Design the piece that joins hull and deck round the bow of a small survey boat and also steadies the foot of its antenna pole. Measure x aft from the stem head and z up from the flat bottom.

- Hull and deck are 3 mm plastic shells that meet at z 260. The piece is bonded inside both and guides the deck down into the hull.
- A bulkhead's front face is at x 560. The side strips of the same joint start at x 545 and need a 3 mm gap.
- The pole's socket is a round body of 32 mm diameter, upright at x 162 on the centreline. It passes through and is bonded in.
- In chop the socket pushes sideways, fore or aft with up to 700 N.
- The rest of the bow stays open for a cable and foam.
- 40 boats a year.

One flat piece can serve as joint strip and pole support, so I cut both from 15 mm ABS sheet on a CNC router. A laser would melt and char sheet this thick, and the fumes of burnt ABS are poisonous. The cutter leaves its own radius in the inner corners, where nothing has to fit. It lies at z 252 to 267: 8 mm of lap in the hull and 7 mm in the deck. The outer edge follows the deck's inside, and adhesive fills what the hull's different lean leaves open. It ends at x 542, which keeps the 3 mm gap.

A thwart crosses at x 162. It is about 35 mm wide where it meets the rim and 56 mm in the middle, where the hole for the socket takes most away. The hole is 32.4 mm, which leaves a thin bond line.

Pushed fore or aft, the thwart spans about 250 mm. Taken as simply supported, 700 × 250 / 4 = 44 N m, and the section through the hole has 6,300 mm³, so the stress is 7 MPa. Behind the thwart only a narrow rim remains, and the bow stays open.

The part in OpenSCAD (millimetres):

```openscad
// Bow gunwale. X runs aft from the stem head; Z = 0 is its underside, which lies at z 252 in the boat.

$fn = 96;

LENGTH = 1600;
HALF_BEAM = 381;
QUARTER = 374;
ENTRY = 1150;
CORNER = 16;
SHEER = 260;
SEAM = 0.18;
WALL = 3;
STATIONS = [0, 4, 16, 45, 110, 192, 290, 420, 590, 750, 900, 1100, 1300, 1460];
// z, stem, stern, set_in, quarter_in, nose
DECK_LINES = [
    [260, 0, 1600, 0, 0, 5],
    [300, 47, 1580, 7, 9, 42],
    [330, 298, 1548, 33, 36, 176],
    [350, 425, 1516, 70, 73, 159],
    [360, 530, 1488, 98, 100, 115],
    [360, 590, 1464, 112, 114, 95]
];
FORE_X = 560;
GUNWALE = 15;
STERN_STRIP_IN = 22;
BUTT = 3;
BOW_STRIP = SHEER + 7;
THWART_W = [56, 24];
POLE_X = 162;
POLE_SOCKET_R = 16;

x0 = 0;
x1 = FORE_X - 15 - BUTT;
top = BOW_STRIP;
CURVE_STEPS = 16; // facets between two control points

function unit(v) = v / norm(v);

function product(v, i = 0) = i == len(v) ? 1 : v[i] * product(v, i + 1);

// Running total of a list of gaps, from 0.
function running(gaps) = [
    for (i = 0, s = 0; i <= len(gaps); s = s + (i < len(gaps) ? gaps[i] : 0), i = i + 1) s
];

// The polynomial through points p at parameters t.
function blend(p, t, at) =
    [for (j = [0:len(t) - 1])
        product([for (k = [0:len(t) - 1]) if (k != j) (at - t[k]) / (t[j] - t[k])])] * p;

// Slope at the first of four points.
function end_slope(p, t) =
    [for (j = [1:3])
        product([for (k = [1:3]) if (k != j) (t[0] - t[k]) / (t[j] - t[k])]) / (t[j] - t[0])]
    * [for (j = [1:3]) p[j] - p[0]];

// Slopes that keep the curvature continuous, by relaxation.
function slopes(p, t, m, rounds = 40) =
    rounds == 0 ? m :
    let (last = len(p) - 1)
    slopes(p, t, [
        for (i = [0:last])
            i == 0 || i == last ? m[i] :
            let (a = t[i] - t[i - 1], b = t[i + 1] - t[i])
            (3 * (b / a * (p[i] - p[i - 1]) + a / b * (p[i + 1] - p[i]))
                - b * m[i - 1] - a * m[i + 1]) / (2 * (a + b))
    ], rounds - 1);

// Cubic spline through points p at parameters t.
function spline(p, t) =
    let (
        last = len(p) - 1,
        first_slope = end_slope([for (i = [0:3]) p[i]], [for (i = [0:3]) t[i]]),
        last_slope = end_slope([for (i = [0:3]) p[last - i]], [for (i = [0:3]) t[last - i]]),
        m = slopes(p, t, [for (i = [0:last]) i == last ? last_slope : first_slope])
    )
    [
        for (i = [0:last - 1], j = [0:CURVE_STEPS - 1])
            let (s = j / CURVE_STEPS, r = 1 - s, h = t[i + 1] - t[i])
            p[i] * (1 + 2 * s) * r * r + m[i] * h * s * r * r
                + p[i + 1] * s * s * (3 - 2 * s) - m[i + 1] * h * s * s * r,
        p[last]
    ];

function half_breadth(x) =
    HALF_BEAM * (1 - pow(max(0, 1 - (x + 5) / ENTRY), 3.2))
    - (HALF_BEAM - QUARTER) * pow(max(0, x - 1100) / 500, 2);

// A level line: one side, closed by the transom and mirrored.
function round_the_boat(fore, z, stern, quarter) =
    let (
        r = CORNER,
        side = concat(fore, [
            [stern - 3 * r, quarter + 0.6],
            [stern - 1.5 * r, quarter],
            [stern - 0.38 * r, quarter - 0.38 * r],
            [stern, quarter - 1.5 * r],
            [stern, quarter - 3 * r],
            [stern, quarter / 2],
            [stern, 0]
        ]),
        last = len(side) - 1
    )
    concat(
        [for (i = [last:-1:0]) [side[i].x, side[i].y, z]],
        [for (i = [1:last - 1]) [side[i].x, -side[i].y, z]]
    );

function deck_line(z, stem, stern, set_in, quarter_in, nose) =
    round_the_boat([
        for (station = STATIONS)
            let (x = stem + station / LENGTH * (stern - stem))
            [x, (half_breadth(x) - set_in - (quarter_in - set_in) * pow(station / LENGTH, 4))
                * sqrt(1 - pow(max(0, 1 - (x - stem) / nose), 2))]
    ], z, stern, half_breadth(stern) - quarter_in);

lines = [for (d = DECK_LINES) deck_line(d[0], d[1], d[2], d[3], d[4], d[5])];
count = 14;

function level(v) =
    let (
        choose = [1, 5, 10, 10, 5, 1],
        weights = [for (k = [0:5]) choose[k] * pow(v, k) * pow(1 - v, 5 - k)]
    )
    [for (i = [0:len(lines[0]) - 1]) weights * [for (line = lines) line[i]]];

// Control points of the deck's inside, a wall's thickness in from the skin.
function section(k) =
    let (
        v = max(k / count, -0.04),
        row = level(v),
        ahead = level(v + 0.001),
        n = len(row)
    )
    [
        for (i = [0:n - 1])
            let (
                p = row[i],
                back = p - row[(i + n - 1) % n],
                on = row[(i + 1) % n] - p,
                up = unit(ahead[i] - p),
                q = p + unit(cross(up, back / (back * back) + on / (on * on))) * WALL
            )
            k < 0 ? q + up * ((p.z - q.z) / up.z) : q // the end line stays level
    ];

// Where a line up the skin reaches height z.
function crossing(column, t, z, at, rounds = 9) =
    let (p = blend(column, t, at))
    rounds == 0 ? [p.x, p.y] :
    crossing(column, t, z,
        at + (z - p.z) * (t[2] - t[1]) / (column[2].z - column[1].z), rounds - 1);

// The inside of the deck at a height near the sheer.
function waterline(z) =
    let (
        n = len(lines[0]),
        steps = running([for (i = [0:n - 1]) norm(lines[0][(i + 1) % n] - lines[0][i])]),
        rows = [for (k = [-1:3]) section(k)],
        rise = running([
            for (k = [0:len(rows) - 2])
                norm([for (i = [0:n - 1]) norm(rows[k + 1][i] - rows[k][i])])
        ]),
        curves = [for (row = rows) spline(concat(row, [row[0]]), steps)]
    )
    [
        for (i = [0:len(curves[0]) - 2])
            crossing([for (curve = curves) curve[i]], rise, z, (rise[1] + rise[2]) / 2)
    ];

// The inner edge of the joint strip.
function strip_edge(x) = half_breadth(x) - GUNWALE - 6 - 1200 / pow(x, 1.1);

module inner_opening() {
    stations = concat([for (i = [4:len(STATIONS) - 1]) STATIONS[i]], [LENGTH - STERN_STRIP_IN]);
    inside = concat([[42, 0]], [for (x = stations) [x, strip_edge(x)]]);
    edge = spline(inside, running([for (i = [0:len(inside) - 2]) norm(inside[i + 1] - inside[i])]));
    polygon(concat(edge, [for (i = [len(edge) - 1:-1:1]) [edge[i].x, -edge[i].y]]));
}

// A thwart steps the bow pole.
module thwart() {
    reach = half_breadth(POLE_X + THWART_W[0]);
    half = [[THWART_W[1] / 2, -reach], [THWART_W[0] / 2, 0], [THWART_W[1] / 2, reach]];
    translate([POLE_X, 0])
        polygon(concat(half, [for (p = half) -p]));
}

module deck_inside() {
    polygon(waterline(top));
}

linear_extrude(GUNWALE)
    intersection() {
        deck_inside();
        difference() {
            union() {
                difference() {
                    translate([x0, -LENGTH / 2])
                        square([x1 - x0, LENGTH]);
                    inner_opening();
                }
                thwart();
            }
            translate([POLE_X, 0])
                circle(POLE_SOCKET_R + SEAM);
        }
    }
```
